A cordless kettle's power base needs its upper half, whose deck carries the jug 17 mm above the table. Measured from the table and the kettle's axis, with the cord leaving toward +y: a bought connector has its flange at height 15, a 20 mm post through the middle, and ears at height 10 for 2.2 mm tapping screws, 19 mm out at 60 and 240 degrees; a clamp for 6.5 mm cord, centred at height 10, seats at height 7.7 with 2.9 mm screws at x ±8, y 33; the underside plate reaches height 6.5 at three 2.9 mm screws, 34 mm out at 30, 150 and 270 degrees, and has a cord arch 10 mm wide and 10.5 mm high at the +y edge. A 0.5 mm band of 70 mm outer radius is to be trapped between heights 3 and 15. The full jug puts 28 N on six pads 60 mm out, which hold its underside 0.5 mm off the deck; its socket for the post is 26 mm wide at the mouth there and narrows to 20.4 mm at 3 mm above the deck. Spills are normal, and 200,000 are needed a year.

This part holds live contacts, so I mould it in flame-retardant PP. A 2 mm deck with a skirt around it does the work. The skirt's outside is at 69.05 mm radius, 0.45 mm inside the band, and the deck reaches out to 70 mm to cover the band's upper edge. The skirt is as thick as the deck at its root, to limit warping, and thins to 1.7 mm.

Spilt water would run to the connector, so a kerb 1.2 mm high stands round its hole, which clears the post by 0.2 mm. The kerb slopes in to 11 mm radius at its top, where the jug's socket still has 12.2 mm, so the jug comes down over it freely.

All bosses hang from the deck: 6 mm with 2.2 mm pilots for the 2.9 screws, 5 mm with 1.8 mm pilots for the connector. Two ribs between the clamp's bosses bite 1 mm into the cord's sheath and tie the bosses together. A notch in the skirt clears the cord arch by 0.2 mm. Everything draws one way, so a two-plate tool without slides will do, parted under the rim's round and gated at the back.

CAD program (CadQuery, mm):

```python
"""Base shell."""

from math import radians, tan
import cadquery as cq

WALL, SHEET, PLAY = 2, 0.5, 0.2
SLIP = 0.45  # a side, between large mouldings and the steel bands
DRAFT = 0.6  # on ribs, bosses and bores
BOSS = 6
PP_PILOT = 2.2
SMALL_BOSS = 5
SMALL_PILOT = 1.8
BASE_R = 70
BASE_LOW = 3
BASE_HIGH = 15
DECK = 17
BASE_SCREWS, BASE_SCREW_Z = cq.Workplane().polarArray(34, 30, 360, 3), 4.5
POST_D = 20
EAR_Z = 10
CONNECTOR = -120
CONNECTOR_SCREWS = cq.Workplane().polarArray(38 / 2, CONNECTOR, 360, 2)
CLAMP_Y, CLAMP_Z, CORD_D, CORD_BITE = 33, 7.7, 6.5, 1
CLAMP_SCREWS = cq.Workplane().pushPoints([(-8, CLAMP_Y), (8, CLAMP_Y)])
BUSH_W = 10
BUSH_TOP = 10.5


def lean(depth):
    return abs(depth) * tan(radians(DRAFT))


def posts(places, d, root, tip):
    """Round bosses or bores that narrow by the draft from root to tip."""
    cone = cq.Solid.makeCone(d / 2, d / 2 - lean(tip - root), abs(tip - root),
                             cq.Vector(0, 0, root), cq.Vector(0, 0, tip - root))
    return places.eachpoint(lambda loc: cone.moved(loc), True)


def rib(x, y, root, tip):
    """An oblong rib or pocket that narrows by the draft from root to tip."""
    plane = cq.Plane((0, 0, root), (1, 0, 0), (0, 0, tip - root))
    return cq.Workplane(plane).rect(x, y).extrude(abs(tip - root), taper=DRAFT)


hole, skirt = POST_D / 2 + PLAY, BASE_R - SHEET - SLIP
outline = [
    (hole, BASE_HIGH), (skirt - WALL, BASE_HIGH), (skirt - WALL + 0.15, BASE_LOW), (skirt - 0.15, BASE_LOW),
    (skirt, BASE_HIGH), (BASE_R, BASE_HIGH), (BASE_R, DECK),
    (hole + 2, DECK), (hole + 0.8, DECK + 1.2), (hole, DECK + 1.2),  # a kerb keeps drips off the connector
]
profile = (
    cq.Sketch()
    .polygon(outline + outline[:1])
    .vertices(cq.selectors.NearestToPointSelector((skirt - WALL, BASE_HIGH, 0)))
    .fillet(0.5)
    .reset()
    .vertices(cq.selectors.NearestToPointSelector((BASE_R, DECK, 0)))
    .fillet(1.2)
    .reset()
)
body = cq.Workplane("XZ").placeSketch(profile).revolve(360, (0, 0, 0), (0, 1, 0))

body = (
    body
    .union(posts(BASE_SCREWS, BOSS, BASE_HIGH, BASE_SCREW_Z + WALL))
    .cut(posts(BASE_SCREWS, PP_PILOT, BASE_SCREW_Z + WALL, BASE_HIGH + 0.5))
    .union(posts(CONNECTOR_SCREWS, SMALL_BOSS, BASE_HIGH, EAR_Z))
    .cut(posts(CONNECTOR_SCREWS, SMALL_PILOT, EAR_Z, BASE_HIGH + 0.5))
    .union(posts(CLAMP_SCREWS, BOSS, BASE_HIGH, CLAMP_Z))
    .cut(posts(CLAMP_SCREWS, PP_PILOT, CLAMP_Z, BASE_HIGH + 0.8))
)

for y in (CLAMP_Y - 1.3, CLAMP_Y + 1.3):  # these bite the cord's sheath and tie the bosses
    body = body.union(rib(13.4, 1.3, BASE_HIGH, EAR_Z + CORD_D / 2 - CORD_BITE).translate((0, y, 0)))

# way out for the cord
result = body.cut(rib(BUSH_W + 2 * PLAY, 6, BASE_LOW, BUSH_TOP + PLAY).translate((0, skirt, 0)))
```
